The robot's hull is closed by a flat lid and must keep out water at 1 m depth. The seal between them is yours.

The rim is machined flat: two side walls, each 10 mm wide, with inner faces 124 mm apart, joined by a 16 mm wide bar at each end. Eighteen M4 screws hold the lid, in blind threaded holes in the rim. Seven stand along each wall, 67 mm from the middle, at 0, 52, 102, 152, 202, 252 and 304 mm from the first. Two more stand on each bar, 36 mm either side of the middle, in line with the end screws.

The lid has a groove 1.9 mm deep that follows this line of screws, from 2.8 mm outside it to 6.5 mm inside. Its edge beyond the groove is pulled hard onto the rim. The lid comes off for service and goes back on the same seal. Expect oil mist inside and mud outside. We need 20 a year.

Since the lid's edge meets the rim, the groove alone sets the squeeze: a 2.5 mm sheet in 1.9 mm is pressed by 24%. I use NBR because of the oil, at 40 Shore A so that screws up to 72 mm apart can close it without bowing the lid.

Rubber needs room to spread. The band is 5.5 mm wide in a 9.3 mm groove, so it fills 5.5 x 2.5 / (9.3 x 1.9) = 78% of the section.

It reaches from 0.5 mm outside the screws' line to 5 mm inside, flush with the walls' inner faces. The 4.5 mm screw holes therefore break through the outer edge and locate the gasket. The seal itself is the unbroken strip inside them, 2.75 mm wide at the narrowest, so the screws stay on the wet side.

One frame cut by laser has no joints to leak, and 20 a year don't pay for a die.

The model, in FreeCAD:

```python
"""Deck gasket."""

import FreeCAD as App
import Part
from FreeCAD import Vector

CLEAR = {2.5: 2.9, 3: 3.4, 4: 4.5, 5: 5.5, 6: 6.6, 8: 9}
BELT_PITCH = 18
WHEELBASE = 15 * BELT_PITCH
FRONT_Y, REAR_Y = -WHEELBASE / 2, WHEELBASE / 2
HULL_X = 72
SIDE_T = 10
RIM = 4
TAIL_R = 54
TAIL_Y = REAR_Y + TAIL_R - RIM
BAR_W = 16
BAR_SCREW_X = 36
GASKET_T = 2.5
GASKET_BAND = (0.5, -5)
BAR_YS = (FRONT_Y + BAR_W / 2, TAIL_Y - BAR_W / 2)
RIM_YS = [BAR_YS[0], *range(-75, 126, 50), BAR_YS[1]]
LID_SCREWS = [(s * x, y) for s in (1, -1) for x, ys in ((HULL_X - SIDE_T / 2, RIM_YS), (BAR_SCREW_X, BAR_YS)) for y in ys]


def holes(spots, diameter, top, depth):
    """Round holes from the height top."""
    return [Part.makeCylinder(diameter / 2, depth, Vector(x, y, top), Vector(0, 0, -1)) for x, y in spots]


DECK_MIDDLE = (0, (TAIL_Y + FRONT_Y) / 2)


def rounded_plate(width, length, radius, thickness):
    """A plate around the deck's middle with rounded corners."""
    x, y = DECK_MIDDLE
    plate = Part.makeBox(width, length, thickness, Vector(x - width / 2, y - length / 2, 0))
    corners = [e for e in plate.Edges if e.BoundBox.ZLength > thickness / 2]
    return plate.makeFillet(radius, corners)


def rim_band(outer, inner, thickness):
    """A frame along the lid's screws."""
    width, length = 2 * HULL_X - SIDE_T, BAR_YS[1] - BAR_YS[0]
    band = rounded_plate(width + 2 * outer, length + 2 * outer, outer + 0.4, thickness)
    return band.cut(rounded_plate(width + 2 * inner, length + 2 * inner, 1, thickness))


def make_deck_gasket():
    """40 Shore A; it seals inside the screws. z = 0 lies on the rim, and the first screw of each wall is at y = -127."""
    gasket = rim_band(*GASKET_BAND, GASKET_T)
    return gasket.cut(holes(LID_SCREWS, CLEAR[4], GASKET_T, GASKET_T))


result = make_deck_gasket()
Part.show(result)
```
